In a laser metal printer, argon sweeps fume across the powder bed and leaves by a long slot in the chamber's left wall. We need the duct that gathers it there and leads it into a round pipe.

- Datum: outer face of the wall, top of the chamber's floor, middle of the slot.
- Slot: 450 mm long, from 10 to 36 mm above the floor.
- The floor projects 50 mm beyond the wall. Eye bolts stand on it 340 mm either side of the middle.
- Flat end plates, 2 mm thick, close the duct 243 mm either side of the middle.
- Pipe stub: 60 mm outside, 56 mm inside, 50 mm long, axis 56 mm above the floor. Its mouth lies 130 mm from the wall.
- Flow: up to 150 m³/h, drawn as evenly along the slot as possible.
- Pressure: up to 50 mbar. Oxygen in the chamber stays below 0.1%, so no leaks.
- The wall is 304 stainless steel.
- One per machine, 40 a year.

The chamber wall serves as the fourth side, so the duct is a single channel with two folds, open toward the slot. It is laser-cut from 2 mm 304 sheet, the wall's own material, so that it can be TIG-welded gas-tight all round.

The channel is 80 mm deep, 108 mm high and 486 mm long. Its depth puts the 50 mm stub's mouth at 130 mm. Its underside runs 2 mm above the projecting floor. Its lower seams cannot be welded once the wall stands on the floor: no torch reaches into a gap 2 mm high and 50 mm deep. Channel and end plates are therefore welded to the bare wall first, and the bead under them is dressed flush with the wall's lower edge; the wall is then welded to the floor from inside the chamber, along its whole length: with only the stretch behind the duct welded there, gas would creep under the wall from either side of it. The chamber's designer is asked for this inner weld, a fillet with 5 mm legs, which ends 5 mm below the slot. Inside the chamber, the gas nozzle stands on the floor against the wall, round the slot. Its designer is asked to cut its feet, and the lowest 6 mm of its sides, back 6 mm from the wall, clear of the bead.

The section is chosen for even suction. Half the flow comes from each end: 0.021 m³/s / (0.078 x 0.104 m) = 2.6 m/s along the duct, against 0.042 / (0.45 x 0.026) = 3.6 m/s through the slot. The evenness is still to be tested.

At 50 mbar the outer face bends as a strip of 104 mm: 0.005 x 104² / 8 / 0.67 = 10 MPa, so it needs no ribs. The outlet is a 56 mm hole, the pipe's own bore, and the stub is welded round it without a step inside.

CAD program (FreeCAD, mm):

```python
"""Exhaust plenum."""

import FreeCAD as App
import Part
from FreeCAD import Vector

SHEET = 2
PIPE_D = 60
PIPE_WALL = 2
PIPE_BORE = PIPE_D - 2 * PIPE_WALL
PLENUM_HALF = 243
EXHAUST = (80, 110)
EXHAUST_Z = 56


def rounded(depth, bottom, top, radius):
    """A block along the plenum, its two long edges at x = depth rounded."""
    block = Part.makeBox(depth, 2 * PLENUM_HALF, top - bottom, Vector(0, -PLENUM_HALF, bottom))
    edges = [
        e for e in block.Edges
        if abs(e.CenterOfMass.x - depth) < 1e-4 and abs(e.CenterOfMass.y) < 1e-4
    ]
    return block.makeFillet(radius, edges)


def plenum_shell(depth, height):
    """Folded sheet, open at x = 0 and at both ends, with an inside bend radius of SHEET."""
    outside = rounded(depth, SHEET, height, 2 * SHEET)
    inside = rounded(depth - SHEET, 2 * SHEET, height - SHEET, SHEET)
    return outside.cut(inside)


# Welded to the bare wall, before that stands on the floor: no torch reaches under it afterwards
plenum = plenum_shell(*EXHAUST)
bore = Part.makeCylinder(PIPE_BORE / 2, EXHAUST[0], Vector(0, 0, EXHAUST_Z), Vector(1, 0, 0))
plenum = plenum.cut(bore)

result = plenum
Part.show(result)
```
